Hotel staff open this cover by hand, without tools, to reach a robot's main switch and brake release. It closes a recess in a curved rear panel and should lie flush.

Datum: robot axis at floor level, rear -y, mm. The panel's outside is a cone, radius 204.6 at z = 456, growing 0.022 for each mm upward. The recess's mouth runs through x, z = (±54, 484) and (±77, 466), then along an arc through (0, 424), with 5 mm corners. The recess's walls lean in with depth, so on the curved panel the mouth is up to 0.5 mm tighter toward the tips. Three ribs, 2.7 below the outside, support you at (±30, 481.5) and (0, 426.5). Magnets of 6 × 3 mm face you at (±45, 464), y = -184.

The release knob, 22 across at (19, 456), ends at y = -195.5 pushed in, and 15 further out when pulled. The cover must go on over the first and not over the second. Make it for 2,000 robots a year, one each.

Flush on a cone and opened by hand: that suggests a small curved ABS moulding, 2.5 mm thick, held only by magnets. At that thickness its back lies 0.2 mm over the ribs, so they catch it before it can tip.

The outline is 1.2 mm smaller than the recess's mouth in the middle, and still about 0.8 mm smaller beside the notches, where the mouth is tighter. A notch of 10 mm radius in each tip gives a finger a hold, so no handle has to stick out.

Two 8 mm bosses reach in to y = -184, where their 6 × 3 mm magnets meet those of the panel. Each boss is hollow behind its magnet, and nearly 3 mm of plastic remains at the outside. Solid bosses would leave sink marks in the visible face. So would 9.5 mm bosses with 4.6 mm hollows: their wall is 2.7 mm at the foot, and a 2.5 mm skin hides only about 1.5 mm. So the bosses are 8 mm at the tip and the hollows 5.2 mm at the bottom, both with 0.5° of draft, which leaves a wall of 1.5 mm. Each magnet is glued in, on a ledge that is still 0.3 mm wide.

The plain curved back clears the pushed-in knob by about 4 mm. Pulled out, the knob reaches y = -210.5, beyond the cover's outer face, so the cover can't be closed while the brakes are released.

The model, in CadQuery:

```python
"""Service cover."""

import math
import cadquery as cq

WALL = 3  # outer shells
THIN = 2.5  # head, panels and liner
BOND = 0.1  # bond line in a lap
DRAFT = math.tan(math.radians(1))
RING_Z, RING_R = 240, 239  # lower edge of the shells
WAIST_Z, WAIST_R = 500, 213.5
BODY_TAPER = 0.011
BELLY_TAPER = 0.022
SILL_Z = 642
HATCH_TOP, HATCH_SIDE, HATCH_LOW = (54, 484), (77, 466), 424  # outline of the recess, x and z
NOTCH_X, NOTCH_R = 74, 10  # finger notches in the cover's tips
MAGNET_X, MAGNET_Z, MAGNET_Y = 45, 464, -184
GAP = 1.2  # between the cover and the edge of the recess


def both(*points):
    """Each point and its mirror image across the robot's middle."""
    return [(side * p[0], *p[1:]) for p in points for side in (-1, 1)]


def at_y(y):
    """A workplane in x and z; it extrudes toward the rear."""
    return cq.Workplane("XZ", origin=(0, y, 0))


def body_r(z):
    """Radius of the outer shells."""
    cone = WAIST_R - BODY_TAPER * (z - WAIST_Z)
    flare = RING_R - WAIST_R + BODY_TAPER * (RING_Z - WAIST_Z)
    return cone + flare * (max(WAIST_Z - z, 0) / (WAIST_Z - RING_Z)) ** 2


def belly_r(z):
    """Outside radius of the rear panel, which narrows downward."""
    return body_r(SILL_Z) - WALL - 2 * BOND - BELLY_TAPER * (SILL_Z - z)


def belly(inset=0.0):
    cone = cq.Solid.makeCone(
        belly_r(380) - inset, belly_r(680) - inset, 300, cq.Vector(0, 0, 380), cq.Vector(0, 0, 1)
    )
    return cq.Workplane(obj=cone)


def pin(d, start, way, length, taper=DRAFT):
    """A drafted boss or core pin, d across at its start and growing from there."""
    cone = cq.Solid.makeCone(
        d / 2, d / 2 + taper * length, length, cq.Vector(*start), cq.Vector(*way)
    )
    return cq.Workplane(obj=cone)


cover = (
    at_y(-150)
    .polyline([both(HATCH_SIDE)[0], *both(HATCH_TOP), HATCH_SIDE])
    .threePointArc((0, HATCH_LOW), both(HATCH_SIDE)[0])
    .close()
    .offset2D(-GAP)
    .extrude(80)
    .edges("|Y")
    .fillet(5 - GAP)
)
notches = at_y(-150).pushPoints(both((NOTCH_X, HATCH_SIDE[1]))).circle(NOTCH_R).extrude(80)
cover = cover.cut(notches).intersect(belly()).cut(belly(THIN))

for x in (-MAGNET_X, MAGNET_X):  # magnet bosses, with walls too thin to sink the face
    boss = pin(8, (x, MAGNET_Y, MAGNET_Z), (0, -1, 0), 30, DRAFT / 2).intersect(belly(THIN / 2))
    magnet = at_y(MAGNET_Y).center(x, MAGNET_Z).circle(6.1 / 2).extrude(3)
    core = pin(5.2, (x, MAGNET_Y - 13, MAGNET_Z), (0, 1, 0), 11, DRAFT / 2)
    cover = cover.union(boss).cut(magnet).cut(core)

result = cover
```
